- Closes the far end of a flat vacuum case and stops a wheeled carriage inside it.
- The case is a 304 tube, 60 × 25 mm outside with 2.5 mm corner radii and 57.2 × 20 mm inside. Its cut end is the datum.
- The joint must be leak-tight, with no crevice on the vacuum side.
- Two 19.6 mm wheels run into the wall. They must stop with their axles 11.3 mm inside the datum and 0.2 mm off the case's middle plane.
- The wheels' treads lie between 23.9 and 28.2 mm either side of the centre, close to the narrow walls.
- Together they push with up to 450 N.
- Vacuum inside, 1 bar outside, baking at 150 °C.
- 400 a year.

The wheels run only 0.4 mm from the narrow walls, exactly where the root of a weld round the tube's end will lie. On a flat plate they would land on that bead and stop at an uncertain place.

I therefore raise a landing inside the tube. The axle's stop less the wheel's radius is 11.3 − 9.8 = 1.5 mm, which sets its height. It measures 55.5 × 10 mm, leaving 0.85 mm to each narrow wall and 5 mm to each broad one for the weld.

The plate itself is 3 mm thick and has the tube's own outline, 60 × 25 mm with 2.5 mm corners. That makes a butt joint which can be welded right through, without a crevice. 304 matches the tube for welding. The piece is milled from plate, landing and all. The landing's corners and the outer rim are rounded to 2 mm.

The model, in CadQuery:

```python
"""End wall."""

import cadquery as cq

CASE_W = 60
CASE_T = 25
CASE_R = 2.5
END_T = 3
END_R = 2
LANDING_W, LANDING_T, LANDING_H = 55.5, 10, 1.5           # the front wheels land here, clear of the end wall's weld

wall = (
    cq.Workplane("XY")
    .box(CASE_W, CASE_T, END_T, centered=(True, True, False))
    .edges("|Z")
    .fillet(CASE_R)
    .faces(">Z")
    .edges()
    .fillet(END_R)
)

landing = (
    cq.Workplane("XY")
    .rect(LANDING_W, LANDING_T)
    .extrude(-LANDING_H)
    .edges("|Z")
    .fillet(END_R)
)

result = wall.union(landing)
```
